At the head of a palletizer's mast, two BL434 leaf chains run from the carriage over this wheel to a 117 kg counterweight. The chains are 17.4 wide over their pins and about 12 high, they lie 48 apart, and their middle lines must come down 168 apart on the two sides of the wheel; it turns on a fixed 25 mm axle with two 6205 bearings (25 x 52 x 15), between mast walls 240 apart, and reaches forward through a slot 92 wide. The axle carries 2.3 kN at rest, the chains run at up to 980 mm/s and reverse on every cycle, and one wheel goes into each of 24 machines a year.

Two chains that share a load must travel exactly alike, so both grooves belong on one wheel. It is turned from solid C45 round bar, 180 across, and drilled through: hollow bar of that size has too wide a bore to leave metal for the bearings' seats.

The groove floors are 156 across. A chain 12 high then has its middle line on 168, which gives the drop that the brief asks for. Each groove is 19.5 wide, about 1 more a side than the chain's pins. The 170 rim stands 7 above the floor, past the chain's middle, so a slack chain can't climb out easily.

The wheel is 76 wide, which leaves 8 a side in the slot, and an outer land of 4.25 beside each groove. The bearings sit flush in both ends, as far apart as the width allows. Because the wheel turns and the axle doesn't, the outer rings would creep in a loose seat, so the seats are 51.98 for a 52 ring. Both are ground in one holding to keep them in line. A 46 bore between them forms the shoulders.

The model, in FreeCAD:

```python
"""Sheave."""

import FreeCAD as App
import Part
from FreeCAD import Vector

SHEAVE_R = 84
SHEAVE_W = 76
CHAIN_X = 24
CHAIN_D = 12
AXLE_D = 25


def broken(profile):
    """The corners (radius, z) of a turned profile given as (diameter, z) or (diameter, z, chamfer)."""
    points, out = [Vector(p[0] / 2, 0, p[1]) for p in profile], []
    for k, p in enumerate(points):
        if len(profile[k]) == 3:
            out += [p + (q - p).normalize() * profile[k][2] for q in (points[k - 1], points[(k + 1) % len(points)])]
        else:
            out.append(p)
    return out


def half_section(profile):
    points = broken(profile)
    return Part.Face(Part.makePolygon(points + [points[0]]))


SHEAVE_BEARING, GROOVE_W = (AXLE_D, 52, 15), 19.5  # 6205; a BL434 chain (ISO 4347 LH0834) is 17.4 over its pins
SHEAVE_RIM_D, SHEAVE_GROOVE_D = 2 * SHEAVE_R + 2, 2 * SHEAVE_R - CHAIN_D
SHEAVE_GROOVES = [(side * CHAIN_X - GROOVE_W / 2, side * CHAIN_X + GROOVE_W / 2) for side in (-1, 1)]
SHEAVE_SEAT = SHEAVE_W / 2 - SHEAVE_BEARING[2]
SHEAVE_BORE = SHEAVE_BEARING[1] - 0.02  # N7, as the outer rings turn
SHEAVE = [(SHEAVE_BORE, -SHEAVE_W / 2, 0.5), (SHEAVE_RIM_D, -SHEAVE_W / 2, 1), (SHEAVE_RIM_D, SHEAVE_W / 2, 1), (SHEAVE_BORE, SHEAVE_W / 2, 0.5),
          (SHEAVE_BORE, SHEAVE_SEAT), (46, SHEAVE_SEAT), (46, -SHEAVE_SEAT), (SHEAVE_BORE, -SHEAVE_SEAT)]

sheave = half_section(SHEAVE).revolve(Vector(0, 0, 0), Vector(0, 0, 1), 360)
for z0, z1 in SHEAVE_GROOVES:
    groove = half_section([(SHEAVE_GROOVE_D, z0), (200, z0), (200, z1), (SHEAVE_GROOVE_D, z1)])
    sheave = sheave.cut(groove.revolve(Vector(0, 0, 0), Vector(0, 0, 1), 360))

result = sheave
Part.show(result)
```
